- Job: hold the outer ring of a motor's front ball bearing in its bracket when the shaft is pushed inward with 1,000 N.
- Bearing: 80 outside, 18 wide; its outer ring is solid from 68 outward. Datum is its inner face.
- The bracket's 80 bore runs 1.75 mm past that face and ends in a flat 104 across.
- Four M5 screws come through the bracket on a 92 circle; their tips end 8 mm past the datum.
- The shaft turns inside, up to 54 across. A turning plate begins 10 mm past the datum, and winding surrounds the space at 109.
- 400 a year.

A ring on four screws does this in the 10 mm there is. It is turned from tube in S235, which saves boring out a solid bar.

A spigot of 79.93 centres in the bearing's own seat and presses on the outer ring from 71 outward, clear of the seals. It is 2 mm high against the bore's 1.75, so it always meets the bearing before the flange meets the bracket; 0.25 mm stays open and the screws really clamp.

The flange is 102 across, inside the winding, and 6 thick. It is tapped right through, so the screws have 6 mm of steel thread and no nuts are needed in a closed space. Thrust is only 250 N a screw. The whole ring ends 8 mm from the datum, 2 mm short of the turning plate.

The model, in CadQuery:

```python
"""Bearing clamp. z = 0 is its face toward the turning plate, 8 mm past the datum; z runs toward the bearing, whose inner face is at z = 8."""

import cadquery as cq

PLAY = 0.07  # off the diameter of a spigot
FRONT_BEARING = (40, 80, 18)  # 6208
CLAMP_OD = 102
CLAMP_ID = 71
CLAMP_T = 6
CLAMP_SPIGOT = 2
CLAMP_CIRCLE = 92

clamp = (
    cq.Workplane("XY")
    .circle(CLAMP_OD / 2)
    .extrude(CLAMP_T)
    .faces(">Z")
    .edges()
    .chamfer(0.3)
    .faces(">Z")
    .workplane()
    .circle((FRONT_BEARING[1] - PLAY) / 2)
    .extrude(CLAMP_SPIGOT)
    .faces(">Z")
    .workplane()
    .hole(CLAMP_ID)
    .faces(">Z")
    .edges()
    .chamfer(0.3)
    .faces("<Z")
    .edges()
    .chamfer(0.5)
    .faces(">Z")
    .workplane()
    .polarArray(CLAMP_CIRCLE / 2, 0, 360, 4)
    .hole(5)
)

result = clamp
```
